- Middle part of a small servo's case. It carries motor, angle sensor and gear pin; 200,000 a year.
- Datum: middle of the servo's base, z up, x toward the motor.
- Covers of 22.6 × 12.2 mm meet it at z 5.2 and 16. Their rebates are 9.1 mm long and 0.55 deep, with outer faces at y ±5.6. Four 1.2 mm screws pass through at (±9.75, ±4.55).
- Motor, axis x 6.05: 10 mm round, 8 over its x flats, 11.8 long. Sensor, axis x −5.2: 8.6 × 9.6 × 3.6 mm, its two corners away from the motor chamfered by 2.8 mm. Both end at z 15, have a 3.98 mm boss on top, and take 1.4 mm screws from above at y ±3.6. Heads bear at z 16 (motor) and 16.2 (sensor).
- Gear pin: 0.98 mm, x 0.65, foot at z 13.4, side load about 10 N. A gear turns on it from z 16.5.
- All three axes within 0.02 mm.

Three axes within 0.02 mm call for one piece that holds them all. I mould it in polycarbonate, which shrinks little and evenly; the core pins still have to be corrected once the first mouldings are measured.

A 1 mm deck at z 15 to 16 has 4.0 mm holes that centre both bosses, and a 0.2 mm pad brings the sensor's screw heads to z 16.2. The pin gets a blind socket 3.0 mm deep and 0.005 mm tight, with a boss below the deck. Above, a 2.4 mm boss stands 0.4 mm high and leaves the gear 0.1 mm of end play.

The motor's pocket leaves about 0.9 mm of side wall. It also breaks into two screw columns, which I leave open toward it. A 1.2 mm partition, 5 mm deep, guides the motor's inner flat. Tongues 0.5 mm thick enter the rebates. The outside stands back from the covers, by 0.05 mm at the lower seam and, with the draft, about 0.1 mm at the upper, so both seams show a step.

The model, in CadQuery:

```python
"""Middle case."""

import math
import cadquery as cq

CASE_L, CASE_W = 22.6, 12.2  # the covers, at their parting lines
MIDDLE_STEP = 0.05  # the middle case stands back from the covers
CORNER_R = 0.5
INSIDE_R = 0.3
WALL, SIDE_WALL, DRAFT = 1.0, 1.1, 0.5  # the deck, and the floor under the gear pin; the sides of the case; degrees
LOWER_SEAM = 5.2
UPPER_SEAM = 16.0
DECK = UPPER_SEAM - WALL  # its underside
TONGUE_L = 9.0
TONGUE_W = 0.5
TONGUE_H = 0.5
TONGUE_Y = 5.55
SCREW_X, SCREW_Y = 9.75, 4.55
SCREW_D = 1.2
CLEAR_D = 1.3
COLUMN_R = 1.75
DECK_SCREW_SPAN = 7.2
DECK_CLEAR_D = 1.5
SPIGOT_BORE = 4.0
MODULE = 0.3
MOTOR_PINION = 7
WHEEL_1 = 29
PINION_3 = 8
OUTPUT_WHEEL = 31
PIN_BORE = 1.0
RUNNING_PLAY = 0.02
LEAD_IN = 0.1
OUTPUT_X = -5.2
PIN_X = OUTPUT_X + MODULE * (OUTPUT_WHEEL + PINION_3) / 2
MOTOR_X = PIN_X + MODULE * (WHEEL_1 + MOTOR_PINION) / 2
PIN_D = PIN_BORE - RUNNING_PLAY
PIN_FOOT = 13.4
PIN_PRESS = 0.005
PIN_BOSS_D = 2.4
PIN_BOSS_H = 0.4
POT_PAD_D, POT_PAD_H = 9.6, 0.2  # the deck is thicker under its screws
MOTOR_D = 10.0
MOTOR_FLATS = 8.0
MOTOR_PLAY = 0.05
PARTITION_H, PARTITION_T = 5.0, 1.2  # guides the motor
SCREW_PLACES = [(sx * SCREW_X, sy * SCREW_Y) for sx in (-1, 1) for sy in (-1, 1)]


def lean(height):
    """What the draft takes off a face over that height."""
    return height * math.tan(math.radians(DRAFT))


def room_outline(z, inset, column_r, inside_r):
    """The inside of the case at height z, up to the motor's axis, with a column round each screw."""
    end_x, side_y = CASE_L / 2 - inset, CASE_W / 2 - inset
    column_x, column_y = SCREW_X - column_r, SCREW_Y - column_r
    return (
        cq.Workplane("XY", origin=(0, 0, z))
        .moveTo(MOTOR_X, side_y)
        .lineTo(-column_x + inside_r, side_y)
        .tangentArcPoint((-column_x, side_y - inside_r), relative=False)
        .lineTo(-column_x, SCREW_Y)
        .tangentArcPoint((-SCREW_X, column_y), relative=False)
        .lineTo(-end_x + inside_r, column_y)
        .tangentArcPoint((-end_x, column_y - inside_r), relative=False)
        .lineTo(-end_x, -column_y + inside_r)
        .tangentArcPoint((-end_x + inside_r, -column_y), relative=False)
        .lineTo(-SCREW_X, -column_y)
        .tangentArcPoint((-column_x, -SCREW_Y), relative=False)
        .lineTo(-column_x, -side_y + inside_r)
        .tangentArcPoint((-column_x + inside_r, -side_y), relative=False)
        .lineTo(MOTOR_X, -side_y)
        .close()
        .val()
    )


def motor_pocket(height):
    """The motor's pocket. It cuts into two screw columns, which are open toward it."""
    play = MOTOR_PLAY + lean(height)
    base = cq.Workplane("XY", origin=(MOTOR_X, 0, LOWER_SEAM))
    barrel = cq.Solid.makeCone(
        MOTOR_D / 2 + play, MOTOR_D / 2 + MOTOR_PLAY, height, cq.Vector(MOTOR_X, 0, LOWER_SEAM)
    )
    pocket = base.rect(MOTOR_FLATS + 2 * play, 2 * MOTOR_D).extrude(height, taper=DRAFT).intersect(
        cq.Workplane(obj=barrel)
    )
    reach = math.hypot(SCREW_X - MOTOR_X, SCREW_Y)
    angle = math.degrees(math.atan2(SCREW_Y, SCREW_X - MOTOR_X))
    for turn in (-angle, angle):
        slot = (
            cq.Workplane("XY", origin=(MOTOR_X, 0, LOWER_SEAM))
            .transformed(rotate=(0, 0, turn))
            .center(reach / 2, 0)
            .rect(reach, SCREW_D)
            .extrude(height, taper=DRAFT)
        )
        pocket = pocket.union(slot)
    return pocket


def tongues(z):
    """The tongues along both sides, upward from height z."""
    return (
        cq.Workplane("XY", origin=(0, 0, z))
        .rarray(1, 2 * TONGUE_Y - TONGUE_W, 1, 2)
        .rect(TONGUE_L, TONGUE_W)
        .extrude(TONGUE_H)
    )


def middle_case_skin():
    socket_d = PIN_D - PIN_PRESS
    outline = (
        cq.Sketch()
        .rect(CASE_L - 2 * MIDDLE_STEP, CASE_W - 2 * MIDDLE_STEP)
        .vertices()
        .fillet(CORNER_R)
    )
    skin = (
        cq.Workplane("XY", origin=(0, 0, LOWER_SEAM))
        .placeSketch(outline)
        .extrude(UPPER_SEAM - LOWER_SEAM, taper=DRAFT)
        .union(tongues(UPPER_SEAM))
        .union(cq.Workplane("XY", origin=(OUTPUT_X, 0, UPPER_SEAM)).circle(POT_PAD_D / 2).extrude(POT_PAD_H))
    )
    # Thrust boss under gear 1, with the gear pin's socket
    return (
        skin.union(cq.Workplane("XY", origin=(PIN_X, 0, UPPER_SEAM)).circle(PIN_BOSS_D / 2).extrude(PIN_BOSS_H))
        .copyWorkplane(cq.Workplane("XY", origin=(PIN_X, 0, UPPER_SEAM + PIN_BOSS_H)))
        .cskHole(socket_d, socket_d + 2 * LEAD_IN, 90, UPPER_SEAM + PIN_BOSS_H - PIN_FOOT)
    )


height = DECK - LOWER_SEAM
partition_x = MOTOR_X - MOTOR_FLATS / 2 - MOTOR_PLAY - PARTITION_T / 2
inset = MIDDLE_STEP + SIDE_WALL

room = cq.Solid.makeLoft(
    [
        room_outline(LOWER_SEAM, inset, COLUMN_R, INSIDE_R),
        room_outline(DECK, inset + lean(height), COLUMN_R + lean(height), INSIDE_R - lean(height)),
    ],
    True,
)

# The room leaves a partition along the motor's inner flat, and a boss round the gear pin's socket
partition = (
    cq.Workplane("YX", origin=(partition_x, 0, DECK))
    .rect(CASE_W, PARTITION_T)
    .extrude(PARTITION_H, taper=DRAFT)
)
boss_h = DECK + WALL - PIN_FOOT
pin_boss = cq.Solid.makeCone(
    PIN_BOSS_D / 2, PIN_BOSS_D / 2 - lean(boss_h), boss_h, cq.Vector(PIN_X, 0, DECK), cq.Vector(0, 0, -1)
)
cavity = (
    cq.Workplane(obj=room)
    .union(motor_pocket(height))
    .cut(partition)
    .cut(cq.Workplane(obj=pin_boss))
)

case = middle_case_skin().cut(cavity).union(tongues(LOWER_SEAM - TONGUE_H))

# Through the deck: a spigot and two screws each for potentiometer and motor
for x in (OUTPUT_X, MOTOR_X):
    underside = cq.Workplane("YX", origin=(x, 0, DECK))
    case = (
        case.copyWorkplane(underside)
        .cskHole(SPIGOT_BORE, SPIGOT_BORE + 2 * LEAD_IN, 90, WALL + POT_PAD_H)
        .copyWorkplane(underside)
        .pushPoints([(-DECK_SCREW_SPAN / 2, 0), (DECK_SCREW_SPAN / 2, 0)])
        .hole(DECK_CLEAR_D, WALL + POT_PAD_H)
    )

screw_hole = cq.Solid.makeCone(CLEAR_D / 2 + lean(UPPER_SEAM), CLEAR_D / 2, UPPER_SEAM)
case = case.cut(
    cq.Workplane("XY").pushPoints(SCREW_PLACES).eachpoint(lambda loc: screw_hole.moved(loc))
)

result = case
```
